An operator reads the liquid level in a black-lined pressure bowl through this part, which sees 16 bar, compressor oil and 5 to 55 °C. Measured from the bowl's flat, upright seat, it plugs into a round-ended pocket 12.3 mm wide on 23 mm centres and 3.1 mm deep, with a 1.5 mm O-ring round it and two 5 mm holes, 24 mm apart, in the pocket's floor; over it goes a 7.5 mm thick frame with a recess 15.1 mm wide and 2.7 mm deep, then a 10.6 mm slot, both on the same centres and narrowing outward at 4° a side. The yearly need is 10,000.

Clear copolyester is chosen for its resistance to oil, and it can be injection moulded. The skirt is 10 mm wide, which leaves 1.15 mm for the 1.5 mm O-ring: 23% squeeze, whatever the frame does. A 12.1 mm pilot centres the lens and backs the ring.

A 2.5 mm flange, 14.5 mm wide, sits under the frame and takes the 640 N of pressure. The face stands 6.7 mm high, so the frame shields it.

Liquid stands in an upright channel 6 mm wide. Two grooves with 45° sides run along its roof: dry, they reflect light and shine; wet, they let the black behind show through. Being upright, they drain. The roof is 2.2 mm at its thinnest, for about 0.75 × 1.6 × 6² / 2.2² = 9 MPa.

The gate sits on a flat, 0.6 mm deep, at one end of the flange, so its stub stays clear of the frame.

CAD program (CadQuery, mm):

```python
"""Lens."""

import math
import cadquery as cq

DRAFT = 1
FRAME_DRAFT = 4
LENS_CENTRES, LENS_H, LENS_PLAY = 23, 6.7, 0.6
LENS_FLANGE_W = 14.5
LENS_FLANGE_T = 2.5
GATE_FLAT = 0.6  # off one end of the flange
GATE_FLAT_X = (LENS_CENTRES + LENS_FLANGE_W) / 2 - GATE_FLAT
CHANNEL_W, CHANNEL_H, LENS_WALL, PRISM_W = 6, 3.3, 2, 2.6
LENS_W = CHANNEL_W + 2 * LENS_WALL
GLAND_W = 12.3
GLAND_H = 3.1
PILOT_W, PILOT_H, LENS_SKIRT_H = GLAND_W - 0.2, 1, GLAND_H - 0.1


def lens_step(width, height, draft, z=0):
    """A drafted, round-ended step of the lens, or the channel cut into it."""
    return (
        cq.Workplane("XY", origin=(0, 0, z))
        .slot2D(LENS_CENTRES + width, width)
        .extrude(height, taper=draft)
    )


# The gate lies on a drafted flat, so that its stub stays clear of the frame
gate_plane = cq.Plane(
    origin=(GATE_FLAT_X, 0, 0),
    xDir=(0, 1, 0),
    normal=(1, 0, math.tan(math.radians(FRAME_DRAFT))),
)
gate_flat = cq.Workplane(gate_plane).rect(2 * LENS_FLANGE_W, 2 * LENS_FLANGE_W).extrude(LENS_FLANGE_W)

lens = (
    lens_step(LENS_FLANGE_W, LENS_FLANGE_T, FRAME_DRAFT)
    .cut(gate_flat)
    .union(lens_step(LENS_W, LENS_H, DRAFT))
)

# The foot of the lens, where it rises from the flange
foot_x, foot_y = (LENS_CENTRES + LENS_W) / 2 + 1, LENS_W / 2 + 1
lens = lens.edges(
    cq.selectors.BoxSelector(
        (-foot_x, -foot_y, LENS_FLANGE_T - 1),
        (foot_x, foot_y, LENS_FLANGE_T + 1),
        boundingbox=True,
    )
).fillet(LENS_PLAY / 2)

# The pilot centres it in the bowl and backs the O-ring on the skirt; the liquid stands in the channel
lens = (
    lens.union(lens_step(PILOT_W, PILOT_H, DRAFT).mirror("XY"))
    .union(lens_step(LENS_W, LENS_SKIRT_H, DRAFT / 2).mirror("XY"))
    .cut(lens_step(CHANNEL_W, LENS_SKIRT_H + CHANNEL_H, DRAFT, -LENS_SKIRT_H))
)

# Upright reflex grooves, which drain: dry they shine, wet they show the bowl's black coat
grooves = (
    cq.Workplane("XY", origin=(0, 0, CHANNEL_H))
    .rarray(1, PRISM_W + 0.2, 1, 2)
    .rect(LENS_CENTRES + 1, PRISM_W)
    .extrude(PRISM_W / 2 - 0.1, taper=45)
)

result = lens.cut(grooves)
```
